A rope sheave hangs behind a steel box beam, between two side plates. This is the plate that also reads the sheave's rotation.

Datum: the lower rear edge of the beam, x away from the beam and y up.
- The beam is 160 mm high.
- Sheave axis at (175, 90), on a fixed 40 mm pin. The sheave is 272 mm across, and its side runs 5 mm from this plate.
- The sheave has eight 25 mm holes on a radius of 85 mm. Two M18 × 1 inductive sensors count them, and must also tell the direction.
- A rope guard is held by M8 bolts at (115, 178) and (210, 178).
- The rope loads this plate with 9.4 kN downward at the pin.
- Outdoors. 20 a year.

The plate is a bracket, 175 mm long from beam to pin. I cut it from 10 mm S235, weld its edge to the beam and paint it.

The welded edge is 130 mm high and is the most loaded section: 9,400 × 175 = 1.65 kN m over a modulus of 28,200 mm³ gives about 58 MPa. From there the outline widens to a radius of 110 mm round the pin, which leaves metal outside the sensors. The pin's hole is 40.3 mm.

The sensors screw into the plate on the 85 mm radius, so they need no bracket. The sheave's holes are 45° apart. I set the sensors 40° apart, so they are 5° out of step. Their pulses overlap, and the one that comes first tells the direction. At that angle their centres are 58 mm apart, which leaves room for locknuts.

Two M8 threads take the guard.

The model, in OpenSCAD:

```openscad
// Sensor cheek.

$fn = 96;

HEAD_BEAM = 160;
SHEAVE_HOLE_R = 85;
SHEAVE_BEARING = [40, 80, 18];  // 6208
CHEEK_T = 10;
// from the beam's back and underside
HEAD_SHEAVE_OUT = 175;
HEAD_SHEAVE_Z = 90;
HEAD_CHEEK_R = 110;
SENSOR_D = 18;
SENSOR_ANGLES = [-17.5, 22.5];  // 5 degrees out of step with the sheave's holes, so that the two pulses overlap and tell the direction
eps = 0.01;

function polar(radius, angle) = radius * [cos(angle), sin(angle)];

HEAD_AXLE = [HEAD_SHEAVE_OUT, HEAD_SHEAVE_Z];
SENSORS = [for (angle = SENSOR_ANGLES) HEAD_AXLE + polar(SHEAVE_HOLE_R, angle - 45)];
HOOD_BOLTS = [for (x = [-60, 35]) [HEAD_SHEAVE_OUT + x, HEAD_SHEAVE_Z + 88]];

// Holes right through, along z.
module holes(d, points) {
    for (p = points)
        translate([p[0], p[1], -eps])
            cylinder(d = d, h = CHEEK_T + 2 * eps);
}

// The outline of a belt round the sheave's end and the two corners at the beam.
module cheek_outline() {
    hull() {
        polygon([[0, 15], HEAD_AXLE, [0, HEAD_BEAM - 15]]);
        translate(HEAD_AXLE)
            circle(r = HEAD_CHEEK_R, $fn = 360);
    }
}

module head_cheek() {
    difference() {
        linear_extrude(height = CHEEK_T)
            cheek_outline();
        holes(SHEAVE_BEARING[0] + 0.3, [HEAD_AXLE]);
        holes(8, HOOD_BOLTS);
        holes(SENSOR_D, SENSORS);
    }
}

head_cheek();
```
